Each end of a suspension spring needs something to sit on; with two struts per robot that is 800 a year.

Take the strut's axis as datum. The spring is 28 mm outside, of 3 mm wire, and pushes with up to 240 N. Through it runs a strut that is 16 mm in diameter where the part sits, plain at one end and threaded M16 x 1.5 at the other. The part bears on a 22 mm round shoulder at the plain end, and on a thin hexagon nut, 24 mm across flats, at the threaded end. That nut is turned under load to set the spring. The spring must stay centred and must not rub on the strut. Use the same part at both ends. Indoors, dry.

The spring is wider than what supports it, so the seat must bridge from a 22 mm shoulder to a coil with a mean diameter of 25 mm. A flange of 30 mm, 3 mm thick, does it: 240 N at 1.8 mm outside the spigot bends it with about 4 MPa. Aluminium is ample, and grease lets the nut turn against it.

A spigot of 21.4 mm enters the spring's 22 mm bore by 4 mm and keeps the coil clear of the strut. Its end is chamfered so that the first coil finds it. The 16.2 mm bore slides over the plain strut and over the thread alike, which is what lets one part serve both ends.

Everything is round about one axis, so it is turned from bar and parted off in one chucking, with bore and spigot true to each other.

CAD program (OpenSCAD, mm):

```openscad
// Spring seat.

$fn = 96;

eps = 0.01;

BOND = 0.2;  // the bore's play on the strut, in diameter
SLEEVE_D = 16;
SEAT_D = 30;
SEAT_T = 3;
SEAT_SPIGOT_D = 21.4;
SEAT_SPIGOT = 4;
CHAMFER = 0.5;

module seat() {
    top = SEAT_T + SEAT_SPIGOT;

    difference() {
        // flange and spigot, chamfered at the top
        rotate_extrude()
            polygon([
                [0, 0],
                [SEAT_D / 2, 0],
                [SEAT_D / 2, SEAT_T],
                [SEAT_SPIGOT_D / 2, SEAT_T],
                [SEAT_SPIGOT_D / 2, top - CHAMFER],
                [SEAT_SPIGOT_D / 2 - CHAMFER, top],
                [0, top]
            ]);

        // bore
        translate([0, 0, -eps])
            cylinder(h = top + 2 * eps, r = (SLEEVE_D + BOND) / 2);
    }
}

seat();
```
